- The foot of the post that holds the operator's panel on a palletizing cell.
- Datum: centre of the foot's underside, x across, y to the rear.
- Stands on a 20 mm steel bed plate with M8 threads at (±43, ±52) and a 40 mm cable hole at the datum. The bed's front edge is at y = -60.
- A 60 (x) by 80 (y) mm steel tube with 3 mm walls rises from its centre. Power and signal cables run down inside it.
- The deck sheet round it leaves a gap from x = -59 to 59, closed at y = 71 and open to the front.
- Load: a 200 N shove in any direction on the panel's middle, 950 mm up and 400 mm forward of the datum.
- Indoors, sometimes wet.
- Make 40 a year.

A shove at that point gives at most 200 N x 1.03 m = 206 N m at the foot. The bed ends 10 mm behind the foot's front edge, so forward it tips over the bed's edge, and the far pair of bolts shares 206 / 0.112 = 1.84 kN. Over its rear edge it is 206 / 0.122 = 1.7 kN. Over a side edge it is 190 / 0.101 = 1.9 kN. Both are light work for M8.

The plate is 116 x 140 mm, which leaves 1 mm to the deck. The bolts sit 12 mm beyond the tube's front and rear walls. At 8 mm thick the plate sees 1840 x 12 / (116 x 8² / 6) = 18 MPa there. It could be thinner for strength, but the tube is welded on all round, and a thick plate pulls less out of flat.

A 40 mm hole in the middle lines up with the bed's cable hole. Four 9 mm holes take the bolts.

It is laser cut from S235 and tumbled, since cables pass the hole's edge, then powder coated with the welded post.

The model, in build123d:

```python
"""Post foot."""

from build123d import *

CLEAR = {3: 3.4, 4: 4.5, 5: 5.5, 6: 6.6, 8: 9, 10: 11, 12: 13.5, 16: 17.5}
DUCT_D = 40
POST_FOOT, POST_BOLTS = (116, 140, 8), (43, 52)


def corners(x, y):
    return [(x, y), (-x, y), (-x, -y), (x, -y)]


def round_holes(groups, mode=Mode.SUBTRACT):
    """Circles in the sketch being built, from (diameter, spots) pairs."""
    for d, spots in groups:
        add([Pos(x, y) * Face(Wire.make_circle(d / 2)) for x, y in spots], mode=mode)


with BuildPart() as foot:
    with BuildSketch():
        RectangleRounded(*POST_FOOT[:2], 3)
        round_holes([(DUCT_D, [(0, 0)]), (CLEAR[8], corners(*POST_BOLTS))])
    extrude(amount=POST_FOOT[2])

result = foot.part
```
